Design the part that holds a foot-mounted belt motor inside a welded bay; three are built a year. The datum is the inner lower left corner, where the left side's lower rail forms an angle. The matching upper rail's underside is 324 mm above it. A third rail has its left face at x 213 mm and reaches down to z 278 mm. The motor's feet take M8 bolts at x 131 and 231 mm, and at z 72 and 197 mm. Its axis lies 80 mm in front of the feet. The motor must rise 17 mm to take the belt and sink 35 mm to tighten it. With its pulley it weighs 12 kg, and the belt pulls up with as much as 300 N. Its fan end, 156 mm across, faces left and needs air, and its cable must get past.

Everything the motor needs lies in one plane, so a flat plate is enough: 6 mm S235, cut by laser with all its openings. It is welded into the corners of the two left rails and along the third rail. The rails are rolled angles of 50 × 50 × 4 mm with a root radius of 7 mm, which would stop square left corners 7 mm short. Both corners are therefore cut off by 10 × 10 mm, which leaves 3 mm beyond the radius along each leg, and the plate goes home. A notch at the upper right lets it pass under that rail.

Four upright slots, 9 mm wide with 52 mm between end centres, give exactly 17 mm up and 35 mm down. Washers under the bolts and nuts bridge them.

The fan cowl comes within 2 mm of the plate. A window of 70 × 240 mm therefore lets the cooling air and the cable through.

The belt pull acts 80 mm in front and bends the plate with 24 N m. The narrowest section lies beside the top of the window, where 143 mm of width is left: 24,000 / (143 × 6² / 6) = 28 MPa. That is low enough to leave out ribs.

The part in CadQuery (millimetres):

```python
"""Motor plate."""

import cadquery as cq

CLEARANCE = {3: 3.4, 4: 4.5, 5: 5.5, 6: 6.6, 8: 9, 10: 11}

ANGLE_T = 4
STAND_Z = 850
BAY_Z = 518
BED_RAIL_X = 217
SPINDLE_Z = 1090
BELT_CENTRES = 433.5
MOTOR_X, MOTOR_Z = 285, SPINDLE_Z - BELT_CENTRES  # IEC frame 80 with a flat brake under the cowl
MOTOR_A = 125
MOTOR_B = 100
MOTOR_C = 50
PLATE_T = 6
X0, X1 = ANGLE_T, 275
Z0, Z1 = BAY_Z + ANGLE_T, STAND_Z - ANGLE_T
MOTOR_IN, MOTOR_OUT = 17, 35  # the motor rises to fit the belt, and sinks to take it up
ROOT_CUT = 10  # off both left corners: clears the 7 mm root radius of the rolled rails
MOTOR_HOLES = [(MOTOR_X - MOTOR_C - b, MOTOR_Z + a) for b in (0, MOTOR_B) for a in (-MOTOR_A / 2, MOTOR_A / 2)]

# Sketch plane on the back, in the machine's x and z; it extrudes to the front.
face = cq.Workplane("XZ", origin=(-X0, PLATE_T, -Z0))

piece = (
    face.polyline([(X0 + ROOT_CUT, Z0), (X1, Z0), (X1, STAND_Z - 70), (BED_RAIL_X, STAND_Z - 70), (BED_RAIL_X, Z1),
                   (X0 + ROOT_CUT, Z1), (X0, Z1 - ROOT_CUT), (X0, Z0 + ROOT_CUT)])
    .close()
    .extrude(PLATE_T)
    .edges("|Y and >X")
    .fillet(10)
    .edges(cq.selectors.NearestToPointSelector((BED_RAIL_X - X0, PLATE_T / 2, STAND_Z - 70 - Z0)))
    .fillet(5)
)

slots = (
    face.pushPoints([(x, z + (MOTOR_IN - MOTOR_OUT) / 2) for x, z in MOTOR_HOLES])
    .slot2D(MOTOR_IN + MOTOR_OUT + CLEARANCE[8], CLEARANCE[8], 90)
    .extrude(PLATE_T)
)

# lets the cooling air and the cable through
window = (
    face.center(62, (Z0 + Z1) / 2)
    .rect(70, 240)
    .extrude(PLATE_T)
    .edges("|Y")
    .fillet(15)
)

result = piece.cut(slots).cut(window)
```
